Needed: 480 a year, one for each rotor of a quadcopter.

The carbon propeller lies on a driven hub and is held down from above. Screw heads would dig into the laminate, so a cover has to spread their force.

- Propeller hub: flat, 38 mm across, 7.5 mm thick, with a central bore of 6 mm.
- Four M3 button-head screws, heads 5.7 mm across, on a 20 mm circle.
- Thrust: up to 43 N, lifting the propeller against the cover.
- Speed: up to 5,000 rpm, so it must run true.
- Sun, rain and wet grass.

The four screws share the thrust, about 11 N each, on top of their own tightening. A light disc is enough for that, and a turned one is balanced by its shape. It is made of 6061-T6 bar, drilled in a jig and then anodised all over, because bare aluminium corrodes where it lies wet against carbon.

The disc is 30 mm across. The screw heads reach out to 10 + 2.85 = 12.85 mm from the centre, so 2.15 mm of rim stays round them, and the cover still lies well inside the 38 mm hub. At 2 mm thick it bridges the short way between one head and the next and presses the laminate as a ring, not at four points.

Four holes of 3.4 mm give the screws clearance, so the cover doesn't fight the propeller's own holes. The centre is open at 6 mm, like the hub's bore. The upper outer edge is chamfered 0.5 mm.

CAD program (build123d, mm):

```python
"""Propeller cover."""

from build123d import *

CLEAR = {2: 2.4, 2.5: 2.9, 3: 3.4, 4: 4.5}  # clearance holes
PROP_PCD = 20
PROP_PILOT = 6
COVER_D = 30
COVER_T = 2


def outline(points, radius=0):
    """A closed outline. A point's third number is the radius of that corner."""
    with BuildSketch() as sketch:
        Polygon(*[p[:2] for p in points], align=None)
        for p in points:
            if r := p[2] if len(p) > 2 else radius:
                fillet(sketch.vertices().sort_by_distance((*p[:2], 0))[0], r)
    return sketch.sketch


def spin(profile):
    """Revolves a profile of (radius, z) about z."""
    revolve(Plane.XZ * outline(profile), Axis.Z)


with BuildPart() as cover:
    spin([(PROP_PILOT / 2, 0), (COVER_D / 2, 0), (COVER_D / 2, COVER_T - 0.5), (COVER_D / 2 - 0.5, COVER_T), (PROP_PILOT / 2, COVER_T)])
    with PolarLocations(PROP_PCD / 2, 4, 45):
        Hole(CLEAR[3] / 2)

result = cover.part
```
